Copper straps carry RF power across the inside of an earthed aluminium base plate. Insulating supports hold them off it.

Datum: the plate's inner face, midway between two screw holes.

- The plate is 5 mm thick. Its holes are countersunk for M4 from outside, 18 mm apart.
- The strap, 25 mm wide and 1.5 mm thick, has its near face 25 mm from the datum. Its 4.5 mm hole is on the centre line between the plate's holes.
- Strap voltage into 2 ohm with 20 ohm of reactance: 38.7 A × 20.1 ohm × √2 = 1.1 kV peak at 13.56 MHz. Keep at least 8 mm between strap and earthed metal, screws included.
- Lifting the unit off its RF pins may press the strap toward the plate with up to 50 N.
- The strap is bolted to a coil that may reach about 100 °C (estimate, to be tested).
- Clean-room air; no flaking.
- 1,800 a year.

The support must insulate, stay firm beside a hot coil and take screws from both sides. PEEK does all three: it stays stiff to about 140 °C and can be tapped directly, without inserts. A plain block needs only sawing from stock, drilling and tapping.

The height is the 25 mm between plate and strap. Two M4 threads in the base, 18 mm apart, stop the block from turning when the strap's screw is tightened. A third M4 thread in the middle of the other face takes that screw.

All three threads are 12 mm deep. Even a screw that fills a base thread therefore ends 13 mm from the strap, more than the 8 mm required. The strap's screw should be plastic too, so that it brings no live metal into the block.

At 28 x 12 mm there are 3 mm of PEEK beyond each base thread and 4 mm beside it. A 50 N push gives less than 0.2 MPa on that section.

The part in CadQuery (millimetres):

```python
"""Strap block."""

import cadquery as cq

M4_DEPTH = 12
BLOCK, BLOCK_PITCH = (28, 12, 25), 18
BLOCK_HOLES = [(-BLOCK_PITCH / 2, 0), (BLOCK_PITCH / 2, 0)]


def bore(diameter, bottom, top, at=((0, 0),)):
    return (
        cq.Workplane("XY", origin=(0, 0, bottom))
        .pushPoints(at)
        .circle(diameter / 2)
        .extrude(top - bottom)
    )


block = (
    cq.Workplane("XY")
    .box(*BLOCK, centered=(True, True, False))
    .cut(bore(4, 0, M4_DEPTH, BLOCK_HOLES))
    .cut(bore(4, BLOCK[2] - M4_DEPTH, BLOCK[2]))
)

result = block
```
